A ducted thruster has to hang under the flat bottom of a plastic-hulled boat. Please design what joins them.

Datum: the middle of the nozzle, x aft, on the centre line.
- Thruster: nozzle 97 mm across, from x = -24 to 24. Its foot is a flat face 50 mm above the axis, from x = -16 to 34 and 22 wide, with M4 threads 7.5 deep at x = 13 and 27.
- The motor lead enters the hull at x = -42 through an M20 fitting. Its hexagonal head, 30 across flats and 6 high, sits outside against the hull. The nut is tightened from inside, where nobody can reach the head.
- Guard walls stand 110 mm apart round the thruster.

Thrust is 50 N at top speed; reckon with 100 N from a standstill, either way. Always under water. The hull can take M5 inserts where you want them. Forty a year.

A flat plate does it: 4 mm aluminium 5052-H32, laser cut, then drilled and countersunk, and anodised against the water. It is 116 x 92 mm, which leaves 9 mm to each guard wall.

The foot stands only 1.5 mm proud of the nozzle, too little for a screw head. So the four M5 hull screws sit at x = ±43, y = ±37, beyond the nozzle's ends. The two M4 screws go down into the foot from the hull's side and are countersunk, so that the plate lies flat on the hull.

A hexagonal window, 30.4 mm across flats, drops over the lead fitting's head and holds it while the nut is tightened inside.

Between the ends the plate narrows to 36 mm. Thrust gives at most 100 N x 54 mm = 5.4 N m. If one end took it all, the weakest section, at the inner edge of the hexagon, has 26 mm of metal: 69 mm³ and 78 MPa, well below yield.

CAD program (CadQuery, mm):

```python
"""Thruster hanger. The thruster hangs from it on the hull, clear of the guard. Its hexagon holds the penetrator while the nut is tightened inside.
x and y start at the middle of the nozzle; z = 0 is the face against the hull, 54 above the thruster's axis."""

import math

import cadquery as cq

THICK = 4
M4_CLEAR = 4.5
M5_CLEAR = 5.5
M4_SINK = 9.4
FOOT_SCREWS = (13, 27)
HANGER_X, HANGER_HALF, HANGER_WAIST, HANGER_SCREWS = (-64, 52), 46, (60, 18), (43, 37)  # the plate that a thruster hangs from
PENETRATOR_X = -42
PENETRATOR_FLATS = 30
TAB_PLAY = 0.2
SIDES = (-1, 1)  # port, starboard


def corners(x, y):
    return [(-x, -y), (x, -y), (-x, y), (x, y)]


def hanger_blank():
    (fore, aft), (length, half) = HANGER_X, HANGER_WAIST
    hexagon = (
        cq.Workplane("XY")
        .polygon(6, (PENETRATOR_FLATS + 2 * TAB_PLAY) / math.cos(math.radians(30)))
        .extrude(-THICK)
        .rotate((0, 0, 0), (0, 0, 1), 30)
        .translate((PENETRATOR_X, 0, 0))
    )
    return (
        cq.Workplane("XY")
        .center((fore + aft) / 2, 0)
        .rect(aft - fore, 2 * HANGER_HALF)
        .extrude(-THICK)
        .faces(">Z")
        .workplane(origin=(0, 0, 0))
        .pushPoints([(2, s * HANGER_HALF) for s in SIDES])
        .rect(length, 2 * (HANGER_HALF - half))
        .cutBlind(-THICK)
        .edges("|Z")
        .fillet(8)
        .cut(hexagon)
        .faces(">Z")
        .workplane(origin=(0, 0, 0))
        .pushPoints(corners(*HANGER_SCREWS))
        .hole(M5_CLEAR + 0.5)
    )


result = (
    hanger_blank()
    .faces(">Z")
    .workplane(origin=(0, 0, 0))
    .pushPoints([(x, 0) for x in FOOT_SCREWS])
    .cskHole(M4_CLEAR, M4_SINK, 90)
)
```
